We need a seat that carries one wheel drive above the base plate of an indoor mobility robot. Datum: the middle of the drive's four screw threads, in the plane of its flat mounting face, x along the robot, y across.

The drive has four M6 threads, 16 mm deep, at x ±46 and y ±18. The 10 mm steel base plate's top lies 29 mm below the datum. It has two windows centred at x ±56, each 10.4 mm along x and 12.4 mm along y. The drive's screws are put in from below, through openings in the base plate.

The wheel stands 88 mm outboard of the datum, carries about 520 N and puts in up to 30 N m of drive torque. Indoor use, wiped with disinfectant. Quantity: 2,000 a year.

The job is to bridge 29 mm between plate and drive while leaving the screws reachable from below. A solid block of 122 x 52 x 29 would weigh 1.4 kg and need deep counterbores. I fold an upturned channel from 4 mm S355 instead, at about 0.3 kg. It is laser cut and bent twice.

The wheel pushes the drive up off its seat, 106 mm outboard of the inner screws. Over the 36 mm screw spacing that is 520 x 106 / 36 = 1,530 N on the outer pair of M6, which is easy for them. The channel is 122 mm long so that the screw heads, which end at x = 51, clear the inner bend radius that starts at 53. Its 25 mm of inner height leaves room for heads and key.

A 12 mm wide tab under each leg drops 8 mm into its window and locates the piece for welding. The 6.6 mm holes are drilled after welding, in one jig for both drives, so that weld pull does not misalign them.

The model, in CadQuery:

```python
"""Drive pedestal. An upturned channel; z = 0 is the face that the drive sits on."""

import cadquery as cq

TYRE_D = 254
AXLE_Z = TYRE_D / 2
TAB_DEEP = 8
CLEAR = {3: 3.4, 4: 4.5, 5: 5.5, 6: 6.6, 8: 9, 12: 13}  # clearance holes of metric screws
RAIL_H = 25
RAIL_Z = 69.5
RAIL_TOP = RAIL_Z + RAIL_H / 2
CHASSIS_T = 10
CHASSIS_TOP = RAIL_TOP + CHASSIS_T
DRIVE_HOLES = (92, 36)
DRIVE_SEAT = AXLE_Z - 6
PEDESTAL_T, PEDESTAL_R, PEDESTAL_L, PEDESTAL_W, PEDESTAL_TAB = 4, 4, 122, 52, 12
PEDESTAL_H = DRIVE_SEAT - CHASSIS_TOP

foot = cq.Workplane("XY", origin=(0, 0, -PEDESTAL_H))

channel = (
    foot.box(PEDESTAL_L, PEDESTAL_W, PEDESTAL_H, centered=(True, True, False))
    .edges("|Y and >Z")
    .fillet(PEDESTAL_R + PEDESTAL_T)
)
inside = (
    foot.box(PEDESTAL_L - 2 * PEDESTAL_T, PEDESTAL_W, PEDESTAL_H - PEDESTAL_T, centered=(True, True, False))
    .edges("|Y and >Z")
    .fillet(PEDESTAL_R)
)
tabs = foot.rarray(PEDESTAL_L - PEDESTAL_T, 1, 2, 1).rect(PEDESTAL_T, PEDESTAL_TAB).extrude(-TAB_DEEP)

pedestal = (
    channel.cut(inside)
    .union(tabs)
    .faces(">Z")
    .workplane(origin=(0, 0, 0))
    .rarray(*DRIVE_HOLES, 2, 2)
    .hole(CLEAR[6])
)

result = pedestal
```
